This bracket joins a spraying drone's folding arm to its side frame. One piece must serve all four corners, turned over at two of them; 8,000 a year.

Datum: on the face on the frame, straight in from the hinge and at half height, x outward, y toward the aircraft's near end, z along the hinge.
- Hinge: 10 mm shoulder screw at x 65, y 0, with a shoulder 65 mm long. The arm's knuckle is 52 mm high over its bushes and needs 0.2 mm of play.
- Catch pin: 8 mm dowel, pressed in, parallel to the hinge at x 27.0, y 57.8.
- Frame: M5 screws at y 47.5, 68.5 and −26, each at z ±18.
- Cables pass through the frame at y −17 to 34, z ±17.
- Lock switch: two M3 at y 41.5, z ±7.5.

The rotor pulls up with 230 N, 700 mm out from the hinge. Spray, sun and washing.

The load is a moment: 230 N × 0.7 m = 161 N m. Two cheeks 58.6 mm apart between centres take it as a couple of 2.75 kN. At 6.4 mm thick, each bears 2,750 / (10 × 6.4) = 43 MPa on the pin.

The cheeks and a 6 mm base make a channel, so I extrude it in 6061-T6, saw it 110 mm long and mill the outline. An extruded gap strays by a few tenths, more than the hinge's play allows, so the die leaves 0.5 mm of stock on both faces of each cheek round the pin, and these faces are milled to size. The gap is 52.2 mm and the whole is 65 mm high, so the nut tightens on the pin's shoulder and doesn't pinch the cheeks. Above and below the middle it is alike, which lets one piece fit every corner.

Each cheek tapers from the base to the pin, with a three-cornered window where little load runs. The base has a rounded window for the cables. The frame's screws stand near the cheeks, where the pull arrives, about 1 kN on each of the three in tension. The tightest spot is beside the catch pin, so it goes on the test list.

The part in build123d (millimetres):

```python
"""Hinge fork."""

import math
from build123d import *

SWEEP = 30
BEAM_V = 58
PIN_U = 65
PIN_OFFSET = 36
PIN_D = 10
FORK_SPAN, FORK_GAP, FORK_CHEEK, FORK_BASE = (-34, 76), 52.2, 6.4, 6  # as high as the pin's shoulder is long; the bushes keep 0.2 of end play
BEAM_BOLTS = [(BEAM_V + v, w) for v in (-10.5, 10.5) for w in (-18, 18)]
FORK_BOLTS = [(-26, w) for w in (-18, 18)]
CABLE_WINDOW = (-17, 34, 17, 13)  # from, to, half height, corner
CATCH_D = 8
CATCH_AT = (-4, 33)
CATCH_SEAT = CATCH_D - 0.02
SENSOR_SCREWS = [(41.5, -7.5), (41.5, 7.5)]
ADD, CUT, KEEP = Mode.ADD, Mode.SUBTRACT, Mode.INTERSECT
ALONG_X = Plane.YZ


def sin(a):
    return math.sin(math.radians(a))


def tan(a):
    return math.tan(math.radians(a))


def path(corners, closed=True):
    """Lines through corners (x, y) or (x, y, radius)."""
    points, stops = [Vector(c[0], c[1]) for c in corners], []
    for k, (c, p) in enumerate(zip(corners, points)):
        if len(c) < 3 or not c[2]:
            stops.append([p])
            continue
        a, b = (points[k - 1] - p).normalized(), (points[(k + 1) % len(points)] - p).normalized()
        half = a.get_angle(b) / 2
        stops.append([p + a * c[2] / tan(half), p + (a + b).normalized() * c[2] * (1 / sin(half) - 1), p + b * c[2] / tan(half)])
    edges = []
    for here, after in zip(stops, stops[1:] + [stops[0] if closed else None]):
        if len(here) == 3:
            edges.append(Edge.make_three_point_arc(*here))
        if after and (after[0] - here[-1]).length > 1e-6:
            edges.append(Edge.make_line(here[-1], after[0]))
    return Wire(edges)


def box(x0, x1, y0, y1, r=0):
    return [(x0, y0, r), (x1, y0, r), (x1, y1, r), (x0, y1, r)]


def both_y(half):
    """An outline from its half on one side of the x axis."""
    return half + [(c[0], -c[1], *c[2:]) for c in reversed(half) if c[1]]


def pad(corners, z0, z1, draft=0, mode=ADD, on=Plane.XY):
    """An outline sketched at z0 and extruded to z1, narrowing by its draft."""
    face = Face(path(corners))
    face = face if face.normal_at().Z * (z1 - z0) > 0 else Face(path(corners[::-1]))
    extrude(on.offset(z0) * face, abs(z1 - z0), dir=on.z_dir * math.copysign(1, z1 - z0), taper=draft, mode=mode)


def pocket(corners, z0, z1, draft=0, on=Plane.XY):
    pad(corners, z0, z1, draft, CUT, on)


def boss(spots, d, z0, z1, draft=0, mode=ADD, on=Plane.XY):
    """Round bosses of diameter d at z0, narrowing toward z1."""
    h = abs(z1 - z0)
    planes = [Plane(on.from_local_coords((x, y, z0)), on.x_dir, on.z_dir * math.copysign(1, z1 - z0)) for x, y in spots]
    add([Solid.make_cone(d / 2, d / 2 - h * tan(draft), h, p) if draft else Solid.make_cylinder(d / 2, h, p) for p in planes], mode=mode)


def hole(spots, d, z0, z1, draft=0, on=Plane.XY):
    boss(spots, d, z0, z1, draft, CUT, on)


CATCH_SPOT = tuple((Pos(PIN_U, 0, 0) * Rot(0, 0, SWEEP) * Pos(CATCH_AT[0], PIN_OFFSET + CATCH_AT[1], 0)).position)[:2]
FORK_H = FORK_GAP / 2 + FORK_CHEEK
FORK_CHEEK_OUTLINE = [(0, FORK_SPAN[0]), (9, FORK_SPAN[0]), (PIN_U + 12, -10, 11), (PIN_U + 12, 8, 11), (28, 66, 10), (9, FORK_SPAN[1]), (0, FORK_SPAN[1])]
FORK_WINDOW = [(14, -20, 6.5), (58, 4, 6.5), (14, 52, 6.5)]
FORK_END, FORK_LAND = PIN_U + 13, PIN_U - 10


def fork_section(stock=0.0):
    """The channel's section. Stock, if given, lies on both faces of each cheek round the pin, to be milled off; the finished part has none."""
    outer, inner = FORK_H, FORK_GAP / 2
    end = [(FORK_END, outer + stock, 0.5), (FORK_END, inner - stock, 0.5)]
    if stock:
        end = [(FORK_LAND, outer), (FORK_LAND + 1, outer + stock), *end, (FORK_LAND + 1, inner - stock), (FORK_LAND, inner)]
    return both_y([(0, outer, 0.5), *end, (FORK_BASE, inner, 2)])


v0, v1, w, r = CABLE_WINDOW
with BuildPart() as fork:
    pad(fork_section(), -FORK_SPAN[1], -FORK_SPAN[0], on=Plane.XZ)
    pad(FORK_CHEEK_OUTLINE, -FORK_H, FORK_H, mode=KEEP)
    pocket(FORK_WINDOW, -FORK_H, FORK_H)
    hole([(PIN_U, 0)], PIN_D, -FORK_H, FORK_H)
    hole([CATCH_SPOT], CATCH_SEAT, -FORK_H, FORK_H)
    pocket(box(v0, v1, -w, w, r), 0, FORK_BASE, on=ALONG_X)
    hole(BEAM_BOLTS + FORK_BOLTS, 5.5, 0, FORK_BASE, on=ALONG_X)
    hole(SENSOR_SCREWS, 3, 0, FORK_BASE, on=ALONG_X)

result = fork.part
```
